This housing of a robot joint's reducer holds forty 9 mm pins, half sunk on a 240 mm circle, which take up to 7,750 N m from the gearing, while two bearing rings bring up to 7,000 N m of tilting moment. Heights count from the forearm's face, which turns at 0: a 230 x 260 x 15 shaft seal sits at 6 to 21, the pressed rings (258.06 mm across) at 28 to 44 and 86 to 102, the pins between them. At 86 it meets the arm's face, 291 mm across flats and 325 over corners, not to be overhung, with a 280 H7 bore beyond, an O-ring 275 x 3.5 and 16 M14 screws on a 305 mm circle, 6 and 15 degrees each side of four diagonals; 3,000 a year must come off that arm without hammering.

The housing needs a stiff flange, accurate bores and forty equal grooves. Ductile iron, sand cast, gives the flange and body in one piece and broaches well.

The pins lie in half-round grooves of 9.004 mm in a land of 240 mm bore. The bearing seats on both sides are 258 mm, wider than the grooves, so one stroke of a broach cuts all forty and sets their pitch. Seats and shoulders are ground in one holding, with small reliefs for the wheel.

The flange is 46 mm thick and follows the arm's flats and corners. Its 15.5 mm holes clear the M14 screws but leave only 2.25 mm of iron outside them at the lobes. Two M10 holes, tapped through opposite lobes, take screws that push the unit off.

The locating ring is 280 mm across and 28 high. Its 5 mm wide O-ring groove lies above the upper bearing seat, where 7.5 mm of wall remains. The lower end stops at 5 mm, clear of the forearm.

CAD program (FreeCAD, mm):

```python
"""Case."""

import math

import FreeCAD as App
import Part
from FreeCAD import Vector

CASE_FOOT = 5  # the output flange stands this far out of the case
FLANGE_Z, FLANGE_T = 40, 46
FLANGE_D, FLANGE_FLATS = 325, 291
RING_D, RING_H, MOUTH_D = 280, 28, 260  # locating ring, h7; the body below the flange is as large
FLANGE_TOP = FLANGE_Z + FLANGE_T
CASE_TOP = FLANGE_TOP + RING_H
RING_LEAD, LEAD_WIDE = 1.5, 0.7  # lead-ins of 25 degrees for the O-ring and the lip seal
RELIEF_W, RELIEF_DEEP = 3, 0.5
GROOVE_D, GROOVE_W, GROOVE_Z = 275, 5, 105.5  # empty: it takes the arm's O-ring 275 x 3.5 when the reducer is mounted
BOLT_CIRCLE, BOLT_HOLE = 305, 15.5  # ISO 273 medium clearance for M14
LOBES = (45, 135, 225, 315)
BOLT_ANGLES = [lobe + step for lobe in LOBES for step in (-15, -6, 6, 15)]
JACK_M = 10  # tapped right through: screws from the free side push the reducer off the arm
JACK_ANGLES = LOBES[1::2]
SEAT_D, SEAT_TOP = 258, 103  # main bearing seats, H6
SEAT_RELIEF_W, SEAT_RELIEF_DEEP = 2, 0.3  # for the wheel that grinds seats and shoulders
EDGE = 0.5  # lead-in of bores, seats and spigots
BREAK = 0.3  # on the outer edges of the flange and the mouths of its holes at the arm's face
MID_Z = 65  # the plane between the two discs
PINS, PIN_D, PIN_CIRCLE = 40, 9, 240  # pins are graded from 8.98 to 9.002 in steps of 2 microns, one grade to a case and its discs
PIN_ROOM = 42
PIN_GROOVE = PIN_D + 0.004
LAND_Z0, LAND_Z1 = MID_Z - PIN_ROOM / 2, MID_Z + PIN_ROOM / 2
SEAL_W, SEAL_Z = 15, 6  # DIN 3760 230 x 260 x 15


def round_the_axis(r, angles, z=0):
    return [Vector(r * math.cos(math.radians(angle)), r * math.sin(math.radians(angle)), z) for angle in angles]


def flange_blank():
    disc = Part.makeCylinder(FLANGE_D / 2, FLANGE_T, Vector(0, 0, FLANGE_Z))
    square = Part.makeBox(FLANGE_FLATS, FLANGE_FLATS, FLANGE_T, Vector(-FLANGE_FLATS / 2, -FLANGE_FLATS / 2, FLANGE_Z))
    return disc.common(square)


def ring(r, width, z, height):
    outer = Part.makeCylinder(r + width, height, Vector(0, 0, z))
    return outer.cut(Part.makeCylinder(r, height, Vector(0, 0, z)))


body, mouth, seat, land = RING_D / 2, MOUTH_D / 2, SEAT_D / 2, PIN_CIRCLE / 2
seal_top = SEAL_Z + SEAL_W
profile = [Vector(x, 0, z) for x, z in (
    (mouth + LEAD_WIDE, CASE_FOOT), (body - EDGE, CASE_FOOT), (body, CASE_FOOT + EDGE),
    (body, CASE_TOP - RING_LEAD), (body - LEAD_WIDE, CASE_TOP), (mouth + EDGE, CASE_TOP), (mouth, CASE_TOP - EDGE),
    (mouth, SEAT_TOP + 1), (seat, SEAT_TOP), (seat, LAND_Z1), (land, LAND_Z1), (land, LAND_Z0), (seat, LAND_Z0),
    (seat, seal_top + EDGE), (seat + EDGE, seal_top), (mouth, seal_top), (mouth, CASE_FOOT + RING_LEAD))]
case = Part.Face(Part.makePolygon(profile + profile[:1])).revolve(Vector(0, 0, 0), Vector(0, 0, 1), 360)

holes = [Part.makeCylinder(body, FLANGE_T, Vector(0, 0, FLANGE_Z))]
holes += [Part.makeCylinder(BOLT_HOLE / 2, FLANGE_T, p) for p in round_the_axis(BOLT_CIRCLE / 2, BOLT_ANGLES, FLANGE_Z)]
holes += [Part.makeCylinder(JACK_M / 2, FLANGE_T, p) for p in round_the_axis(BOLT_CIRCLE / 2, JACK_ANGLES, FLANGE_Z)]
flange = flange_blank().cut(holes).removeSplitter().Solids[0]
under = [e for e in flange.Edges if abs(e.CenterOfMass.z - FLANGE_Z) < 0.01]
over = [e for e in flange.Edges if abs(e.CenterOfMass.z - FLANGE_TOP) < 0.01]
outline = [e for e in under + over if not isinstance(e.Curve, Part.Circle) or e.Curve.Radius > body + 1]
mouths = [e for e in over if isinstance(e.Curve, Part.Circle) and e.Curve.Radius < BOLT_HOLE]
flange = flange.makeChamfer(BREAK, outline + mouths)
case = case.fuse(flange).removeSplitter()

# O-ring groove, and the reliefs at the foot of the ring and of each seat
case = case.cut([
    ring(GROOVE_D / 2, RING_D - GROOVE_D, GROOVE_Z, GROOVE_W),
    ring(body - RELIEF_DEEP, 2 * RELIEF_DEEP, FLANGE_TOP, RELIEF_W),
    ring(seat - SEAT_RELIEF_DEEP, 2 * SEAT_RELIEF_DEEP, LAND_Z0 - SEAT_RELIEF_W, SEAT_RELIEF_W),
    ring(seat - SEAT_RELIEF_DEEP, 2 * SEAT_RELIEF_DEEP, LAND_Z1, SEAT_RELIEF_W),
]).removeSplitter()

# pin grooves
pin = Part.makeCylinder(PIN_GROOVE / 2, LAND_Z1 - LAND_Z0, Vector(-land, 0, LAND_Z0))
case = case.cut([pin.rotated(Vector(0, 0, 0), Vector(0, 0, 1), i * 360 / PINS) for i in range(PINS)]).removeSplitter()

result = case
Part.show(result)
```
